This arm carries the upper of two wafer forks on a robot. Datum: the wafer's centre in plan (x forward) and the top of the fork's riser (z 0), in mm.

- Riser: 46 x 12, middle at x −405, y −112. M4 screws pass down through it at x −420 and −390.
- Ceramic blade: 50 wide at its root, underside at z 6, with 3.4 holes at (−177, 0) and (−160, ±16). Its suction inlet opens downward at (−164, 0).
- Vacuum comes by a 3 mm hose from the riser's side, with an M3 fitting, thread 3 long. The hose must not hang loose.
- The lower fork's wafer passes 4 below z 0.
- Only the blade may come within 129 of the wafer's centre.
- Load: blade 0.12 kg, wafer 0.053 kg.
- Stroke 340 at 600 mm/s, in a clean room.
- 30 a year.

Riser and blade are 112 mm apart sideways, so the wrist is an L: a 46 mm wide leg over the riser and a 50 mm wide stem, as wide as the blade's root. It ends 152 mm behind the wafer's centre, 23 mm short of the limit.

I mill it from 6 mm of 6061, which puts the blade at its height with a flat underside that keeps clear of the lower wafer. With blade and wafer both taken at the wafer's centre, 1.7 N x 382 mm / (50 x 6² / 6) = 2.2 MPa at the inner corner; its own weight adds less than 1.

The vacuum runs inside the metal. An M3 port in the stem's edge leads to a 2.5 mm cross hole, and a 2 mm hole rises from that to the blade's inlet. The port leaves 1.5 mm of metal above and below.

Five 4 mm holes, two along the leg and three along the stem, take ties for the hose. The blade's M3 threads go right through.

CAD program (build123d, mm):

```python
"""Upper fork wrist. The wafer's centre lies at x = 180, y = 0, and the riser's top at z = 0."""

from build123d import *

def grid(dx, dy, about=(0, 0)):
    """The corners of a rectangle dx by dy; two points if one of the sizes is 0."""
    return sorted({(about[0] + i * dx / 2, about[1] + j * dy / 2) for i in (-1, 1) for j in (-1, 1)})


CLEAR = {2.5: 2.9, 3: 3.4, 4: 4.5, 5: 5.5, 6: 6.6, 8: 9}
SUNK_HEAD = {3: (6.72, 2), 4: (8.96, 2.5), 5: (11.2, 3), 6: (13.44, 4)}  # across, key
FORK_HOME = 180
SLIDE_X = -225
SLIDE_LONG = 46
RISER_Y, RISER_WIDE, RISER_SCREWS = {1: 78, -1: -112}, 12, 30  # the upper fork's riser passes outside the lower fork's wafer
WRIST_T = 6
WRIST_WIDE = 50
WRIST_END = 28
WRIST_TIE = 12
WRIST_TIES_X, WRIST_BEND, WRIST_TIE_INSET = (-120, -50), 22, 5
BLADE_SCREWS = [(-177, 0), (-160, -16), (-160, 16)]
BLADE_PORTS = (-164, -76)
CUT = Mode.SUBTRACT
CENTRE = ((0, 0),)


def across(axis, span):
    """The sketch plane of a feature that spans along axis; its coordinates are the other two, in x, y, z order."""
    return Plane.XZ.offset(-max(span)) if axis == "Y" else (Plane.YZ if axis == "X" else Plane.XY).offset(min(span))


def boss(d, span, at=CENTRE, axis="Z", mode=Mode.ADD):
    with BuildSketch(across(axis, span)) as outline:
        with Locations(*at):
            Circle(d / 2)
    extrude(outline.sketch, abs(span[1] - span[0]), mode=mode)


def holes(d, span, at=CENTRE, axis="Z"):
    boss(d, span, at, axis, CUT)


def rounded_outline(plane, corners):
    """A closed sketch through corners (u, v) or (u, v, radius)."""
    with BuildSketch(plane) as outline:
        Polygon(*[corner[:2] for corner in corners], align=None)
        for u, v, radius in (corner for corner in corners if len(corner) == 3):
            fillet(outline.vertices().sort_by_distance((u, v, 0))[0], radius)
    return outline.sketch


def prism(corners, span, axis="Z", mode=Mode.ADD):
    plane = across(axis, span)
    extrude(rounded_outline(plane, corners), abs(span[1] - span[0]), dir=plane.z_dir, mode=mode)


def sunk_holes(d, face, back, at):
    """Holes for countersunk screws whose heads lie in the plane z = face."""
    with Locations(*[Pos(x, y, face) * Rot(0 if face > back else 180, 0, 0) for x, y in at]):
        CounterSinkHole(CLEAR[d] / 2, SUNK_HEAD[d][0] / 2, abs(face - back), 90)


def seen_from(place, points):
    """Plan points of a module at place, in the coordinates that place is given in."""
    return [tuple((place * Pos(x, y)).position)[:2] for x, y in points]


side = -1

rear, front = SLIDE_X - SLIDE_LONG / 2, SLIDE_X + SLIDE_LONG / 2
edge, half = RISER_Y[side] + side * RISER_WIDE / 2, side * WRIST_WIDE / 2
with BuildPart() as part:
    prism([(rear, -half, 8), (WRIST_END, -half, 3), (WRIST_END, half, 3), (front, half, 15), (front, edge, 3), (rear, edge, 3)], (0, WRIST_T))
    sunk_holes(4, WRIST_T, 0, grid(RISER_SCREWS, 0, (SLIDE_X, RISER_Y[side])))
    holes(3, (0, WRIST_T), seen_from(Pos(FORK_HOME, 0), BLADE_SCREWS))
    holes(4, (0, WRIST_T), [(front - WRIST_TIE_INSET, y) for y in (RISER_Y[side] - side * WRIST_TIE, half + side * (WRIST_BEND + 2))])  # for the vacuum hose's ties
    holes(4, (0, WRIST_T), [(x, half - side * WRIST_TIE_INSET) for x in (front + WRIST_BEND + 2, *WRIST_TIES_X)])
    holes(2, (WRIST_T / 2 - 1.5, WRIST_T), [(FORK_HOME + BLADE_PORTS[0], 0)])
    holes(2.5, (-side * 2, half), [(FORK_HOME + BLADE_PORTS[0], WRIST_T / 2)], "Y")
    holes(3, (half - side * 6, half), [(FORK_HOME + BLADE_PORTS[0], WRIST_T / 2)], "Y")  # M3 vacuum port

result = part.part
```
